- Carries a robot's forearm on its roll bearing and turns it.
- Datum: joint face to the forearm, on the roll axis; forward is positive.
- Bearing inner ring: bore 55 mm, front face at −26, eight M5 threads on 65 mm. The fixed outer ring is flush with it and starts at 85 mm across.
- Lip seal for a 100 mm track, from −25 to −13; the fixed housing ends at −12.
- Forearm: 130 mm flange, pilot bore 80 x 3.5 mm, eight 6.6 mm holes on 117 mm, in pairs 14° either side of each quarter; a dowel hole at radius 52, 45° up from the right as seen from the front, for a 6 mm diamond pin pressed into the hub. Inside it, a 60 mm bore.
- Drive shaft: 16 mm, ends at 29, with a flat 6 mm above the axis along its last 25 mm. A bar centred at 17 clamps the flat by four M5 screws, at ±6 along and ±13 across.
- Cables need a 14 mm hole through.
- 43 N·m drive, 170 N·m tilting. 300 a year.

Bearing, seal, forearm and shaft share one axis, so the hub is turned from a C45 slug. Steel also gives the seal a durable track: 100 mm across and 14.5 mm long.

Behind the track, a 54.98 mm spigot centres in the bearing, and eight M5 screws pass through from the front with sunk heads. In front, a 130 mm flange, 10.5 mm thick, holds the forearm's M6 screws in through threads. It starts 1.5 mm clear of the fixed housing. A 79.96 mm register centres the forearm, and the pin only clocks it.

A 54 mm boss reaches into the forearm's 60 mm bore. It is milled down to 5.5 mm above the axis, half a millimetre below the shaft's flat, so that the clamp bar presses on the shaft and not on the hub.

The cable hole runs 18 mm from the axis, opposite the flat. It leaves 3 mm of steel to the shaft bore.

The part in build123d (millimetres):

```python
"""Roll hub.

z runs forward from the end that sits in the bearing, so the joint face to the forearm is at z = 34; y points up, to the shaft's flat.
Names that end in _X count forward from the robot's elbow axis, 224 mm behind that face.
"""

import math
from typing import NamedTuple
from build123d import *

LEAD_IN = 0.5  # chamfer on bores, spigots and shaft ends
PLAY = 0.04  # off a spigot that centres in a bore
PITCH = {3: 0.5, 4: 0.7, 5: 0.8, 6: 1, 8: 1.25, 10: 1.5, 12: 1.75, 16: 2}  # ISO 261 coarse threads
CLEAR = {3: 3.4, 4: 4.5, 5: 5.5, 6: 6.6, 8: 9, 10: 11, 12: 13.5, 16: 18}
DOWELS = {8: 16, 6: 12, 3: 8}  # diamond pins that clock the links, half their length in each
RING_X = 183
RING_W = 15
RING_BORE = 55
RING_INNER = 65
ROLL_END_D = 16
ROLL_FLAT = 6
JAW_L = 24
JAW_GAP = 0.5
LEAD_R, LEAD_D = 18, 14  # way of the wrist leads through the roll hub
ROOT_X = 224
ROOT_D = 130
ROOT_BOLTS = 117
ROOT_PILOT = 80


def on_z(z, way=1, x=0, y=0):
    """A plane that looks along way * z; its coordinates are (x, way * y)."""
    return Plane((x, y, z), x_dir=(1, 0, 0), z_dir=(0, 0, way))


def polar(r, angle):
    return r * math.cos(math.radians(angle)), r * math.sin(math.radians(angle))


def on_rim(plane, r, angle):
    """A plane that looks outward from a circle of radius r."""
    spot = plane.from_local_coords((*polar(r, angle), 0))
    return Plane(spot, x_dir=plane.z_dir, z_dir=spot - plane.origin)


def ring(d, count, start=None):
    start = 180 / count if start is None else start
    return [polar(d / 2, start + 360 * k / count) for k in range(count)]


def grid(us, vs):
    return [(u, v) for k, u in enumerate(us) for v in (vs if k % 2 == 0 else vs[::-1])]


def corners(u, v):
    return grid((-u, u), (-v, v))


def outline(points, plane=Plane.XY):
    """A sketch through (u, v) or (u, v, corner radius)."""
    with BuildSketch(plane, mode=Mode.PRIVATE) as sketch:
        Polygon(*[p[:2] for p in points], align=None)
        for u, v, radius in (p for p in points if len(p) == 3 and p[2]):
            fillet(sketch.vertices().sort_by_distance((u, v, 0))[0], radius)
    return sketch.sketch


def oblong(u0, u1, v0, v1, r=0):
    return [(u0, v0, r), (u1, v0, r), (u1, v1, r), (u0, v1, r)]


def prism(points, plane, amount, taper=0, both=False, mode=Mode.ADD):
    extrude(outline(points, plane), amount, dir=plane.z_dir, taper=taper, both=both, mode=mode)


def revolved(profile, plane=Plane.XY, mode=Mode.ADD):
    """Revolves (radius, height) or (radius, height, corner radius) about the plane's normal."""
    section = outline(profile, Plane(plane.origin, x_dir=plane.x_dir, z_dir=-plane.y_dir))
    revolve(section, Axis(plane.origin, plane.z_dir), mode=mode)


def rod(d, start, end, plane=Plane.XY, points=((0, 0),), mode=Mode.ADD):
    with Locations(*[plane.location * Pos(u, v, (start + end) / 2) for u, v in points]):
        Cylinder(d / 2, abs(end - start), mode=mode)


class Turned(NamedTuple):
    """A round piece from z = 0 up: steps of (diameter, length) outside and inside."""

    outside: list
    inside: list = []

    @property
    def length(self):
        return sum(length for _, length in self.outside)

    def contour(self, inner=False):
        """Its (radius, z) points, with a lead-in on every edge that stands out."""
        steps, way, z, points = (self.inside, -1, 0, []) if inner else (self.outside, 1, 0, [])
        for k, (d, length) in enumerate(steps or [(0, self.length)]):
            for other, at, inward in ((k - 1, z, 1), (k + 1, z + length, -1)):
                proud = way * (d - steps[other][0]) / 2 if 0 <= other < len(steps) else d
                edge = LEAD_IN if proud > 2 and d > 17 else 0.3
                points += [(d / 2 - way * edge, at), (d / 2, at + inward * edge)][::inward] if d >= 8 and proud > 0 else [(d / 2, at)]
            z += length
        return points


def turned(shape):
    revolved(shape.contour() + shape.contour(inner=True)[::-1])


class Holes(NamedTuple):
    """Holes into a face: drilled, reamed or tapped, with a counterbore (diameter, depth) if sink is given."""

    name: str
    plane: Plane
    points: list
    d: float
    depth: float
    kind: str = "drill"
    through: bool = False
    sink: tuple = ()
    fine: float = 0

    @property
    def pitch(self):
        return self.fine or PITCH[self.d]

    @property
    def drill(self):
        return round(self.d - self.pitch, 2) if self.kind == "tap" else self.d - 0.2 if self.kind == "ream" else self.d

    @property
    def drill_depth(self):
        return self.depth + (0 if self.through or self.kind == "drill" else 2.5 * self.pitch if self.kind == "tap" else 1)

    def cut(self):
        rod(self.d, -self.depth, 1, self.plane, self.points, Mode.SUBTRACT)
        if self.drill_depth > self.depth:
            rod(self.drill, -self.drill_depth, 0, self.plane, self.points, Mode.SUBTRACT)
        if self.sink:
            rod(self.sink[0], -self.sink[1], 0.5, self.plane, self.points, Mode.SUBTRACT)

    def places(self, lift=0):
        """Where its screws stand, with their heads lift over the face."""
        return [self.plane.location * Pos(u, v, lift) for u, v in self.points]

    def threads(self):
        return [{"male": False, "d": self.d, "pitch": self.pitch, "from": list(a.position), "to": list(b.position)} for a, b in zip(self.places(), self.places(-self.depth))]


def tapped(name, plane, points, d, depth, through=False, fine=0):
    return Holes(name, plane, points, d, depth, "tap", through, fine=fine)


def clearance(name, plane, points, screw, depth, sink=()):
    return Holes(name, plane, points, CLEAR[screw], depth, through=True, sink=sink)


def dowel_hole(plane, point, d):
    return Holes("dowel hole", plane, [point], d, DOWELS[d] / 2 + 0.5, "ream")


def zero_mark(plane):
    """A drilled dot; it stands beside its fellow on the next link when their axis is at 0"""
    return Holes("zero mark", plane, [(0, 0)], 2, 1.5)


def machine(*features):
    for feature in features:
        feature.cut()


ROLL_HUB_X = RING_X + RING_W - 8
JAW_X = ROOT_X + 17  # middle of the clamp


def jaw_seat(x, height):
    """Where shaft and hub, which begin at x, are cut down for the clamp; its u runs along their axis."""
    return Plane((0, height, JAW_X - x), x_dir=(0, 0, 1), z_dir=(0, 1, 0))


HUB_SEAT = jaw_seat(ROLL_HUB_X, ROLL_FLAT - JAW_GAP)
SEAT_END = JAW_L / 2 + 1
JAW_BOSS = 54
ROLL_HUB = Turned([(RING_BORE - PLAY / 2, 8), (76, 1), (100, 14.5), (ROOT_D, 10.5), (ROOT_PILOT - PLAY, 3), (JAW_BOSS, JAW_L + 2)], [(ROLL_END_D, JAW_X + JAW_L / 2 - ROLL_HUB_X)])
ROOT_POINTS = [polar(ROOT_BOLTS / 2, a + side * 14) for a in range(0, 360, 90) for side in (-1, 1)]  # in pairs, where a driver passes along the forearm's flats
ROLL_HUB_ROOT = tapped("forearm screws", on_z(ROOT_X - ROLL_HUB_X), ROOT_POINTS, 6, 10.5, through=True)
ROLL_HUB_BEARING = clearance("bearing screws", ROLL_HUB_ROOT.plane.offset(3), ring(RING_INNER, 8), 5, 29, (10, 9))
ROOT_DOWEL_R = 52
ROLL_HUB_DOWEL = dowel_hole(ROLL_HUB_ROOT.plane, polar(ROOT_DOWEL_R, 45), 6)
ROLL_HUB_LEADS = Holes("way for the wrist leads", on_z(ROLL_HUB.length), [(0, -LEAD_R)], LEAD_D, ROLL_HUB.length, through=True)
ROLL_HUB_JAW = tapped("clamp screws", HUB_SEAT, corners(6, 13), 5, 12)
ROLL_HUB_ZERO = zero_mark(on_rim(ROLL_HUB_ROOT.plane.offset(-6), ROOT_D / 2, 180))

with BuildPart() as hub:
    turned(ROLL_HUB)
    prism(oblong(-SEAT_END, SEAT_END, -JAW_BOSS, JAW_BOSS), HUB_SEAT, JAW_BOSS, mode=Mode.SUBTRACT)
    machine(ROLL_HUB_BEARING, ROLL_HUB_ROOT, ROLL_HUB_DOWEL, ROLL_HUB_LEADS, ROLL_HUB_JAW, ROLL_HUB_ZERO)

result = hub.part
```
